- Holds a blade server's sliding handle shut on a steel screen until a button is pressed. It must also catch by itself when the handle is pushed home.
- Datum: the axis of a 2 mm pin in the handle, which may carry the part. x runs rearward, y up.
- Screen: from x 13.0 to 14.5 mm, with its edge at y −1.25 mm. The window above the edge is 5.2 mm wide.
- Button: its wedge bears at x −13, y 0.15 mm and pushes that point down 1.5 mm.
- Spring: 3 mm outside, 2.3 mm inside, standing on a floor at x −7.5, y −4.25 mm; free length 5.9 mm, 2.3 N/mm.
- Room along the pin: 2.1 mm to one side of the window's middle and 4.0 mm to the other. Headroom above the pin: 3 mm inside the handle, but only 2.75 mm from x 7 mm rearward.
- Someone may pull the handle with 120 N without pressing the button.
- 100,000 a year.

A rocker does both jobs: the wedge pushes its nose down and the hook at the other end rises. The shape is small and solid, so I die-cast it in zinc and nickel-plate it.

The hook is 3.8 mm wide and bites 1.2 mm behind the screen, with 0.5 mm of play. A turn of 6.5° lifts it 0.5 mm clear. Its rear slopes, so it rides over the edge when the handle closes. A hub on the roomier side lengthens the bearing on the pin, and a short peg centres the spring.

At 120 N the shank beside the hook, 2.1 mm thick, sees 15 MPa of tension and about 74 MPa of bending, against a yield of some 220 MPa.

The weak point is direction. The pull acts about 1.9 mm below the pin and tends to open the hook. The spring alone holds about 14 N; beyond that, friction of at least 0.12 on the screen must hold it. This has to be tested.

The part in CadQuery (millimetres):

```python
"""Release catch. A rocker about the handle's upper pin: when its nose is pressed down, the hook lifts off the screen.

Drawn in the blade's coordinates: the pin's axis, the brief's datum, is at x -13, y 92.25. z runs along the pin toward the
roomier side, and the window's middle is at z 7.3.
"""

import math

import cadquery as cq

SCREEN_T = 1.52
HANDLE_PIN = (-13, 92.25)
PIN_D = 2
CATCH_Y, HOOK_HALF, HOOK_END = 91, 1.9, 6.2  # the screen's edge that the release catch hooks behind, and the hook
RELEASE_Z = 7.3
CATCH_NOSE, RELEASE_SPRING = (-26, 92.4), (-20.5, 92.4)  # where the button's wedge and the spring bear on the catch
TAPER = math.tan(math.radians(0.6))


def inset(corners, distance):
    """The counterclockwise outline moved inward, with sharp corners."""
    up = cq.Vector(0, 0, 1)
    points = [cq.Vector(x, y, 0) for x, y in corners]
    moved = []
    for before, point, after in zip(points[-1:] + points[:-1], points, points[1:] + points[:1]):
        a, b = (point - before).normalized(), (after - point).normalized()
        moved.append(point + up.cross(a + b) * (distance / (1 + a.dot(b))))
    return [(p.x, p.y) for p in moved]


def pad(span, corners):
    """An extruded outline; the far end is smaller by the taper."""
    start, end = span
    near = [cq.Vector(x, y, start) for x, y in corners]
    far = [cq.Vector(x, y, end) for x, y in inset(corners, abs(end - start) * TAPER)]
    sides = zip(near, near[1:] + near[:1], far[1:] + far[:1], far)
    outlines = [near, far, *[list(s) for s in sides]]
    faces = [cq.Face.makeFromWires(cq.Wire.makePolygon(o, close=True)) for o in outlines]
    return cq.Workplane(obj=cq.Solid.makeSolid(cq.Shell.makeShell(faces)))


hook, (x, y), (u, v) = SCREEN_T + 0.5, CATCH_NOSE, RELEASE_SPRING
side = [(x + 2, y + 0.7), (x, y), (x, y - 1.2), (u - 3, y - 1.2), (u - 1.8, v), (u + 1.8, v), (-17, 90.65), (-15, 89.8), (-11, 89.8),
        (-8, CATCH_Y + 0.05), (hook, CATCH_Y + 0.05), (hook, 89.8), (hook + 0.7, 89.8), (HOOK_END, 92.1), (HOOK_END, 92.6), (-10, 94.6), (u, 94.5)]

pin_boss = cq.Solid.makeCone(4.2 / 2, 4.2 / 2 - 3.7 * TAPER, 3.7, cq.Vector(*HANDLE_PIN, RELEASE_Z))
spring_boss = cq.Workplane("XZ", origin=(u, v + 0.5, RELEASE_Z)).circle(2 / 2).extrude(0.5 + 1.2)
pin_hole = cq.Workplane("XY").center(*HANDLE_PIN).circle((PIN_D + 0.2) / 2).extrude(15)

catch = (
    pad((RELEASE_Z, RELEASE_Z - HOOK_HALF), side)
    .union(pad((RELEASE_Z, RELEASE_Z + HOOK_HALF), side))
    .union(cq.Workplane(obj=pin_boss))
    .union(spring_boss)
    .cut(pin_hole)
)

result = catch
```
